A window handle must settle at every quarter turn and stay there. Two sprung balls do the holding; this ring, turning with the lever, gives them something to hold.

- Lever's journal: 13.93 mm, with two opposite flutes of 4 mm diameter, centred 7.9 mm from the axis.
- Balls: 5 mm, opposite each other, in line with the flutes when the lever is down. At rest their centres lie 13.2 mm from the axis, and they can back off to 14.7 mm.
- Each spring presses with 30 N at rest and gains 16 N per mm.
- Axial room: 3 mm, between a 22 mm bronze flange and a 19 mm wave washer. A 600 N pull on the lever passes through here.
- Housing bore: 24.6 mm.
- Torque to leave a position: under 3 Nm.
- Greased, indoors, 10,000 openings, 200,000 rings a year.

Four V notches, 90° apart, give the quarter turns. With a 24 mm rim the balls back off 1.3 mm, inside their limit. The notch walls meet at 90°, so each ball pushes sideways about as hard as its spring presses: 2 x 30 N x 13.2 mm = 0.8 Nm at the start, before friction. That is easily felt and well under 3 Nm.

The ring has one flat outline, 3 mm thick, so it is pressed in a single level and sintered, then hardened against the balls. The notch roots are rounded to 1.5 mm, small enough for the ball to rest on the flats, and the corners at the rim to 0.6 mm.

Two round keys of 3.9 mm sit in the flutes. They lie in line with two notches, so the ring works either way up and can't be fitted wrongly. At the other two notches 3.2 mm of wall remains to the bore.

The model, in CadQuery:

```python
"""Detent ring."""

from math import hypot, sqrt
import cadquery as cq

BUSH_BORE = 14
RING_D, RING_T, BALL_D, CLICK, BALL_ANGLE = 24, 3, 5, 1.3, 66
FLUTE_D = 4
FLUTE_AT = 7.9
BALL_AT = RING_D / 2 + BALL_D / 2 - CLICK
SPIGOT_D = BUSH_BORE - 0.07


# Four notches give a click every quarter turn. Its two keys lie in line with notches, so it fits either way up
root = BALL_AT - BALL_D / 2 * sqrt(2)
notch = (
    cq.Workplane("XY")
    .polyline([(root, 0), (root + BALL_D, -BALL_D), (root + BALL_D, BALL_D)])
    .close()
    .extrude(RING_T)
    .edges("|Z and <X")
    .fillet(1.5)
)
ring = cq.Workplane("XY").circle(RING_D / 2).extrude(RING_T)
for angle in (0, 90, 180, 270):
    ring = ring.cut(notch.rotate((0, 0, 0), (0, 0, 1), angle))
ring = (
    ring.edges("|Z")
    .filter(lambda e: hypot(e.Center().x, e.Center().y) > RING_D / 2 - 0.01)
    .fillet(0.6)
)

keys = (
    cq.Workplane("XY")
    .polarArray(FLUTE_AT, 0, 360, 2)
    .circle(FLUTE_D / 2 - 0.05)
    .extrude(RING_T)
)
bore = cq.Workplane("XY").circle(SPIGOT_D / 2 + 0.1).extrude(RING_T)
ring = (
    ring.cut(bore)
    .union(keys)
    .edges("|Z")
    .filter(lambda e: abs(hypot(e.Center().x, e.Center().y) - (SPIGOT_D / 2 + 0.1)) < 0.01)
    .fillet(0.2)
)

result = ring.rotate((0, 0, 0), (0, 0, 1), BALL_ANGLE)
```
